Four drone arms, 15 mm wide and lying on the 45 degree diagonals, are pressed down by this plate, which also carries the circuit boards. Each arm has M3 screws at 11 and 42 mm from the centre. They're driven from below, and nobody can reach a nut on the inner ones once the boards are in. The outer screw pulls with up to 227 N. The boards stand on four M3 screws at (±15.25, ±15.25) mm, which must stay in place when an arm is slid out, so nothing may project below the plate. Standoffs 5 mm in diameter pass at (±47, ±15). The speed controller above sheds heat into this plate through soft pads. The radio receiver is taped on top at x = -40.5 to -29.5, y = ±9 mm, and a capacitor rests in a silicone bed at x = 30 to 40, y = ±4.5 mm. Make 20,000 a year.

Since nobody can hold a nut under the boards, the threads have to live in the plate. It takes eight press nuts in 4.2 mm holes. Their heads bear on the top face, so the screws pull them tighter into their seats. That asks for soft metal, and 6061-T6 also blanks cleanly and conducts the boards' heat.

At 3 mm the plate hides the nuts' 2.5 mm shanks. It also takes a 90 degree countersink from below for each board screw, sunk 0.1 mm deeper than the head, so the arms slide past.

The lobes end at 49.5 mm radius, 7.5 mm beyond the outer screws. The front and rear edges reach just past the receiver and the capacitor's bed and stop at x = ±41, 3.5 mm short of the standoffs. The nut holes are punched and the countersunk holes drilled.

The model, in CadQuery:

```python
"""Clamp plate."""

import math
import cadquery as cq

ARM_W = 15
PLATE_T = 3
ARCH_R = 26
M3_HOLE = 3.2
STACK = 30.5  # 30.5 x 30.5 M3 stack pattern
STACK_R, OUTER_SCREW_R = STACK / math.sqrt(2), 42
INNER_SCREW_R = 11
ARM_SCREWS = (INNER_SCREW_R, OUTER_SCREW_R)  # with these two out, an arm slides from under the plate
STACK_HEAD = 6.72
STACK_SINK = 0.1
CLAMP_LOBE_END = 49.5
CLAMP_HALF = 41
NUT_HOLE = 4.2
ROTORS = [("rear right", 45, -1, 45, 15), ("front right", 135, 1, 17, 25), ("rear left", -45, 1, 77, 38), ("front left", -135, -1, 102, 10)]


def polar(radius, angle):
    return radius * math.cos(math.radians(angle)), radius * math.sin(math.radians(angle))


def rounded(corners, thickness):
    """A plate through corners (x, y, radius)."""
    body = cq.Workplane("XY").polyline([c[:2] for c in corners]).close().extrude(thickness)
    for radius in sorted({c[2] for c in corners}):
        points = [c[:2] for c in corners if c[2] == radius]
        body = (
            body.edges("|Z")
            .filter(lambda e: any(math.dist((e.Center().x, e.Center().y), p) < 1e-3 for p in points))
            .fillet(radius)
        )
    return body


def both_sides(half):
    """All corners of an outline from those of its +y half."""
    return half + [(x, -y, r) for x, y, r in reversed(half) if y]


def lobe(end, radius):
    """The corners of a plate from the arch between two arms, round the end of its lobe on the +x +y arm."""
    along, across = end / math.sqrt(2), ARM_W / 2 / math.sqrt(2)
    return [(along - across, along + across, radius), (along + across, along - across, radius)]


def fore(corners):
    """The same corners on the nose's side."""
    return [(-x, y, r) for x, y, r in reversed(corners)]


CROTCH = ARM_W / math.sqrt(2)
CLAMP_REAR = lobe(CLAMP_LOBE_END, 7) + [(21.5 + CROTCH, 21.5, 2.5), (CLAMP_HALF, 16, 3)]
CLAMP_OUTLINE = both_sides(fore(CLAMP_REAR) + [(0, CROTCH, ARCH_R)] + CLAMP_REAR)
ARM_HOLES = [polar(r, bearing) for r in ARM_SCREWS for _, bearing, *_ in ROTORS]
STACK_HOLES = [polar(STACK_R, bearing) for _, bearing, *_ in ROTORS]

plate = (
    rounded(CLAMP_OUTLINE, PLATE_T)
    .faces(">Z")
    .workplane(origin=(0, 0, 0))
    .pushPoints(ARM_HOLES)
    .hole(NUT_HOLE)
    .faces("<Z")
    .workplane(origin=(0, 0, 0))
    .pushPoints(STACK_HOLES)
    .cskHole(M3_HOLE, STACK_HEAD + 2 * STACK_SINK, 90)
)

result = plate
```
